Water creeping back along a pump's plunger must not reach the oil seal behind it. We want a small part on the plunger rod that throws the drips off first.

The datum is the front face of the oil seal. The rod is 30 mm in diameter and smooth. A 44 mm washer stands on its front end, and the washer's rear face moves between 6.25 and 71.75 mm ahead of the datum. Round the rod is a fixed sleeve of 62 mm bore, with 20 mm drain openings centred 41 mm ahead.

The rod makes 650 double strokes a minute and reaches about 180 m/s². The part must stay where it is put, touch neither seal nor sleeve, and stand water up to 50 °C with traces of oil. Yearly need: 900.

A plain ring of nitrile rubber does the job: it stands both water and oil, and grips the rod without a groove or a clip. It is die-cut from 3 mm sheet.

The bore is 29 mm, so the ring stretches by 1 mm over the 30 mm rod. It weighs about 6.5 g, and at 180 m/s² only 1.2 N tries to shift it.

The outside is cut to 56 mm, and grows to about 56.6 mm as the ring stretches over the rod. That makes a tall step for creeping water to climb, and leaves 2.7 mm all round to the sleeve.

Thickness is limited by the rear end of the stroke, where seal and washer are 6.25 mm apart. Placed 1 mm behind the washer, the 3 mm ring stays 2.25 mm from the seal.

The part in OpenSCAD (millimetres):

```openscad
// Slinger. z = 0 is its rear face, which stays at least 2.25 mm ahead of the oil seal's front face.

$fn = 96;

plunger_rod_d = 30;
slinger_d = 56;
slinger_bore = plunger_rod_d - 1;
slinger_t = 3;

linear_extrude(slinger_t)
    difference() {
        circle(d = slinger_d);
        circle(d = slinger_bore);
    }
```
